Behind a small lamp board in a drone's belly there is a gap of 1 mm to a flat plate. Something must fill it and press the board, and the lens in front of it, outward at all times, in spite of sheet tolerances and vibration. The board is 11.6 mm wide and, measured from the drone's middle with y to the nose, runs from y 27.3 to −20.3. Its plug comes through a window in the plate, 9 mm wide, from y 20 to 27, and that must stay free. The back of the board is flat. We need 1,500 a year, for dry use at 0 to 40 °C.

A gap that varies with the sheets calls for something soft. A strip of foam 1.5 mm thick, squeezed to 1 mm, keeps pressing if the gap grows by a few tenths, where a hard spacer would let the board rattle. Adhesive on one face keeps it on the board during assembly.

The strip is 11 mm wide, 0.3 mm inside the board's edge on each side. It runs from y 18 to −20, so it ends 2 mm short of the plug's window and supports the rest of the board. A plain outline with 1.5 mm corners is die cut from sheet in one stroke.

CAD program (FreeCAD, mm):

```python
"""Light pad."""

import math

import FreeCAD as App
import Part
from FreeCAD import Vector

LIGHT_PAD_T = 1.5
LIGHT_PAD_HALF = [(5.5, 18, 1.5), (5.5, -20, 1.5)]


def outline(corners):
    """A face through the corners, each rounded by its radius."""
    points = [Vector(x, y, 0) for x, y, _ in corners]
    arcs = []
    for i, (_, _, radius) in enumerate(corners):
        corner = points[i]
        before = (points[i - 1] - corner).normalize()
        after = (points[(i + 1) % len(points)] - corner).normalize()
        half_angle = before.getAngle(after) / 2
        setback = radius / math.tan(half_angle)
        inward = (before + after).normalize()
        middle = corner + inward * (radius / math.sin(half_angle) - radius)
        arcs.append((corner + before * setback, middle, corner + after * setback))

    edges = []
    for i, (start, middle, end) in enumerate(arcs):
        edges.append(Part.Arc(start, middle, end).toShape())
        edges.append(Part.LineSegment(end, arcs[(i + 1) % len(arcs)][0]).toShape())
    return Part.Face(Part.Wire(edges))


def flipped(points):
    return [(-x, *rest) for x, *rest in points]


def whole(half):
    """The symmetric outline of a left half."""
    return half + flipped([c for c in half[::-1] if c[0]])


UP = Vector(0, 0, 1)

pad = outline(whole(LIGHT_PAD_HALF)).extrude(UP * LIGHT_PAD_T)

result = pad
Part.show(result)
```
